A toy quadcopter's propeller and its gear wheel turn together in two bronze bushes of 2.0 mm bore, and this part joins them. Measured upward from the lower bush's underside, the bushes fill 0 to 2 mm and 13.6 to 15.6 mm. The wheel's hub, 4 mm across, lies from -4.0 to -0.1 mm; a cover, whose floor fills -5.7 to -4.5 mm, closes the space and has a 3 mm hole on the axis. Above, a plastic propeller adaptor 3.9 mm wide at its foot runs from 15.7 to 35 mm, and a screw from its top reaches down to 31 mm. The rotor turns at up to 7,100 rpm, with 0.42 N of lift and 10 mN·m at peak. A crash may push sideways with 15 N at 39 mm. 400,000 are needed a year, and the wheel goes on before the bushes, the adaptor after.

The crash decides the steel. 15 N acting 23.4 mm above the upper bush bends a 1.96 mm shaft to 351 / 0.74 = 475 MPa, which annealed stainless steel won't stand. Type 420 hardened to about 50 HRC will, and it runs well in bronze.

The shaft is 35 mm long, with three diameters in the order of assembly. The foot is 2.1 mm for the wheel and never has to enter a bush. The journal is ground to 1.96 mm, 0.04 mm under the bore, and runs through both bushes and 7 mm on into the adaptor, so the full section is there where bending is greatest. The last 7 mm are 1.8 mm and pass the bushes freely. Both end seats are knurled to grip plastic.

At this volume I head the blanks from wire, knurl and harden them, and grind only the journal. The ends are chamfered to start the presses.

CAD program (FreeCAD, mm):

```python
"""Rotor shaft. It stands on z = 0, which is 5 mm below the lower bush's underside. GEAR_Z, SHAFT_Z and TUBE_Z are heights from a level 6 mm above that underside."""

import FreeCAD as App
import Part
from FreeCAD import Vector

GEAR_Z = -10
GEAR_HUB_L = 3.9
END_FLOAT = 0.1  # at each end, set by a shim while the adaptor is pressed on
SHAFT_Z = -11
SHAFT_L = 35
SHAFT_D = 1.96
SHAFT_FOOT_D, SHAFT_END_D, SHAFT_END_L = 2.1, 1.8, 7  # the knurled seats of the gear and the adaptor
TUBE_Z = GEAR_Z + GEAR_HUB_L + END_FLOAT
SHAFT_KNURL = TUBE_Z - END_FLOAT - 0.3 - SHAFT_Z  # the gear's seat ends here
SHAFT_STEP = SHAFT_L - SHAFT_END_L  # the adaptor's knurled seat begins here

profile = Part.makePolygon([
    Vector(0, 0, 0),
    Vector(SHAFT_FOOT_D / 2 - 0.2, 0, 0),
    Vector(SHAFT_FOOT_D / 2, 0, 0.3),
    Vector(SHAFT_FOOT_D / 2, 0, SHAFT_KNURL),
    Vector(SHAFT_D / 2, 0, SHAFT_KNURL),
    Vector(SHAFT_D / 2, 0, SHAFT_STEP - 0.3),
    Vector(SHAFT_END_D / 2, 0, SHAFT_STEP),
    Vector(SHAFT_END_D / 2, 0, SHAFT_L - 0.4),
    Vector(SHAFT_END_D / 2 - 0.2, 0, SHAFT_L),
    Vector(0, 0, SHAFT_L),
    Vector(0, 0, 0),
])
shaft = Part.Face(profile).revolve(Vector(0, 0, 0), Vector(0, 0, 1), 360)

result = shaft
Part.show(result)
```
